Front end plate of an electric actuator; it closes the case, clamps the thrust bearings and carries the rod's gland. Distances are from the case's front end.

- Case: 62 mm bore. A shim on the bearings' outer rings lies 11 mm inside, ground 0.03 mm over its gap so that the plate nips it. The rod's pull pushes it forward with up to 11.4 kN.
- Rotor, 35 mm across, starts 2 mm inside; its locknut, 47 mm, starts 4 mm inside.
- Four M6 tie rods on a 63.5 mm square, each pulling 8.5 kN.
- Gland: seats 27 mm ahead, M28 x 1.5 thread 10 mm long, then a 25 mm pilot ending 7 mm ahead.
- Behind the gland: a rubber bumper, 32.4 x 3 mm, then a 30 x 3 mm washer that must stay centred.
- A 3 mm dowel stands 3 mm out of the case, 20 mm to the left of the axis, seen from the front, and 32.5 mm below it.
- Oil mist and splashes; 2 mm O-ring cord at both fits.
- The motor runs on 230 V. The case is earthed, and earths the plate through bare joint faces and threads.
- Bay 90 mm wide; 1,000 a year.

Gland, bearings and case must share one axis, so nose, spigot and bores are turned on a blank sawn from square 6061 bar. The outline is then milled and the plate anodised, with the face that meets the case, the spigot's end and all threads masked: anodising insulates, and they earth the plate. The spigot's end does so through the shim and the bearings' outer rings, even where the nipped shim keeps the plate's face off the case.

The plate is 77.4 mm square and 12 mm thick. That leaves about 4 mm of metal outside each M6 thread, which runs the full thickness.

The spigot is 11 mm long and presses on the shim. Its 54 mm bore clears the locknut by 3.5 mm all round. Under the O-ring groove 2.4 mm of wall remains, or 425 mm², so an 11.4 kN pull alone gives 27 MPa. The nipped shim can take the four tie rods' whole 34 kN through the same wall: 80 MPa, a third of what 6061-T6 yields at.

A 40 mm nose reaches forward to the gland's seat and holds its thread; most of the pilot's bore lies in the plate. Behind the pilot a 30.4 mm room guides the washer. The bumper lies in a 32.4 mm groove at its floor, so a 1 mm lip holds it in. The dowel's hole is 3.2 mm, free enough not to fight the spigot. A 50.8 mm raised pilot surrounds the nose's root.

The model, in FreeCAD:

```python
"""Faceplate. z = 0 is its flat front face, 12 ahead of the case's front end; z points to the rear, y up, and x to the left seen from the front."""

import math
import FreeCAD as App
import Part
from FreeCAD import Vector

FRAME, FRAME_R = 77.4, 7  # the faceplate
EDGE = 0.6  # chamfer on the outer faces
LEAD_IN = 0.5  # chamfer on seats and spigots
SPIGOT_PLAY = 0.05
TIE_SQUARE = 63.5
TIE_D = 6
DOWEL_HOLE = 3.2
DOWEL_DEPTH = 5
DOWEL_XY = (20, -32.5)
GROOVE_DEPTH = 1.6
GROOVE_W = 2.7
GROOVE_FROM_TIP = 2
FACE_T = 12
PILOT_D, PILOT_H = 50.8, 2.3  # 2 inch mounting pilot
NOSE_D, NOSE_L, NOSE_R, NOSE_ROOT_R = 40, 15, 1.2, 1.5
FACE_SPIGOT_L = 11  # clamps the front bearings' outer rings through the shim
NUT_ROOM_D = 54
BUMPER_ROOM_D, BUMPER_ROOM_AT = 30.4, 5  # guides the stop washer; the bumper lies in a groove at the floor
GLAND_THREAD = 28
GLAND_THREAD_L = 10
FACE_RELIEF_D = 28.6
FACE_RELIEF_W = 3
GLAND_PILOT_D = 25
BUMPER_T = 3
FRONT_BUMPER = (18, 32.4)
FRONT_BEARING = (35, 62, 14, 8, 15)  # 7007, a matched pair whose light preload is ground in: it is set once the outer rings touch
FACE_SPIGOT_AT = FACE_T + FACE_SPIGOT_L


def grid(width, length):
    return [(x * width / 2, y * length / 2) for x, y in ((1, 1), (-1, 1), (-1, -1), (1, -1))]


def half_section(points):
    """The half section of a turned piece, from (diameter, z) corners; a third number rounds that square corner."""
    corners = [Vector(p[0] / 2, 0, p[1]) for p in points]
    edges = []
    ends = []
    for i, p in enumerate(points):
        corner = corners[i]
        if len(p) == 3:
            radius = p[2]
            back = (corners[i - 1] - corner).normalize()
            ahead = (corners[(i + 1) % len(corners)] - corner).normalize()
            middle = corner + (back + ahead) * (radius * (1 - math.sqrt(0.5)))
            ends.append((corner + back * radius, middle, corner + ahead * radius))
        else:
            ends.append((corner, None, corner))
    for i, (start, middle, end) in enumerate(ends):
        if middle is not None:
            edges.append(Part.Arc(start, middle, end).toShape())
        edges.append(Part.LineSegment(end, ends[(i + 1) % len(ends)][0]).toShape())
    return Part.Face(Part.Wire(edges))


def band(bore, outer, start, end):
    return half_section([(bore, start), (outer, start), (outer, end), (bore, end)])


def turn(section):
    return section.revolve(Vector(0, 0, 0), Vector(0, 0, 1), 360)


def blind_hole(d, depth):
    """A drilled hole along -z with its point."""
    return turn(half_section([(0, 0), (d, 0), (d, -depth), (0, -depth - 0.18 * d)]))


def spigot_outline(bore, root, tip):
    """A spigot for that bore, from its root to its tip, with a 30 degree lead-in."""
    d, way = bore - SPIGOT_PLAY, math.copysign(1, tip - root)
    return [(d, root), (d, tip - way * 0.9), (d - 2 * LEAD_IN, tip)]


def spigot_groove(bore, root, tip):
    """The O-ring groove of that spigot: floor diameter, start and end."""
    way = math.copysign(1, tip - root)
    return bore - 2 * GROOVE_DEPTH, *sorted((tip - way * GROOVE_FROM_TIP, tip - way * (GROOVE_FROM_TIP + GROOVE_W)))


FACE_SPIGOT = (FRONT_BEARING[1], FACE_T, FACE_SPIGOT_AT)
GLAND_RING_AT = BUMPER_ROOM_AT - GROOVE_FROM_TIP - GROOVE_W / 2

NOSE_OUTLINE = [(NOSE_D, -NOSE_L, NOSE_R), (NOSE_D, -PILOT_H, NOSE_ROOT_R), (PILOT_D - 2 * EDGE, -PILOT_H), (PILOT_D, EDGE - PILOT_H), (PILOT_D, 0)]

thread_end = GLAND_THREAD_L - NOSE_L
relief_end = thread_end + FACE_RELIEF_W

plate = Part.makeBox(FRAME, FRAME, FACE_T, Vector(-FRAME / 2, -FRAME / 2, 0))
plate = plate.makeFillet(FRAME_R, [e for e in plate.Edges if abs(e.CenterOfMass.z - FACE_T / 2) < 0.01])
plate = plate.makeChamfer(EDGE, [e for e in plate.Edges if abs(e.CenterOfMass.z) < 0.01])
nose = turn(half_section([(0, -NOSE_L), *NOSE_OUTLINE, *spigot_outline(*FACE_SPIGOT), (0, FACE_SPIGOT_AT)]))
plate = plate.fuse(nose).removeSplitter()

floor, start, end = spigot_groove(*FACE_SPIGOT)
plate = plate.cut(turn(band(floor, FACE_SPIGOT[0], start, end)))

gland_seat = [(GLAND_THREAD, -NOSE_L), (GLAND_THREAD, thread_end), (FACE_RELIEF_D, thread_end), (FACE_RELIEF_D, relief_end),
              (GLAND_PILOT_D + 2 * LEAD_IN, relief_end), (GLAND_PILOT_D, relief_end + LEAD_IN), (GLAND_PILOT_D, BUMPER_ROOM_AT)]
rooms = [(BUMPER_ROOM_D, BUMPER_ROOM_AT), (BUMPER_ROOM_D, FACE_T), (NUT_ROOM_D, FACE_T), (NUT_ROOM_D, FACE_SPIGOT_AT)]
plate = plate.cut(turn(half_section([(0, -NOSE_L), *gland_seat, *rooms, (0, FACE_SPIGOT_AT)])))
plate = plate.cut(turn(band(0, FRONT_BUMPER[1], BUMPER_ROOM_AT, BUMPER_ROOM_AT + BUMPER_T)))
plate = plate.cut(turn(band(0, GLAND_PILOT_D + 2 * GROOVE_DEPTH, GLAND_RING_AT - GROOVE_W / 2, GLAND_RING_AT + GROOVE_W / 2)))

for x, y in grid(TIE_SQUARE, TIE_SQUARE):
    plate = plate.cut(Part.makeCylinder(TIE_D / 2, FACE_T, Vector(x, y, 0)))
    plate = plate.cut(Part.makeCone(TIE_D / 2 + 0.4, TIE_D / 2 - EDGE, EDGE + 0.4, Vector(x, y, 0)))
plate = plate.cut(blind_hole(DOWEL_HOLE, DOWEL_DEPTH).translated(Vector(*DOWEL_XY, FACE_T)))

result = plate.removeSplitter()
Part.show(result)
```
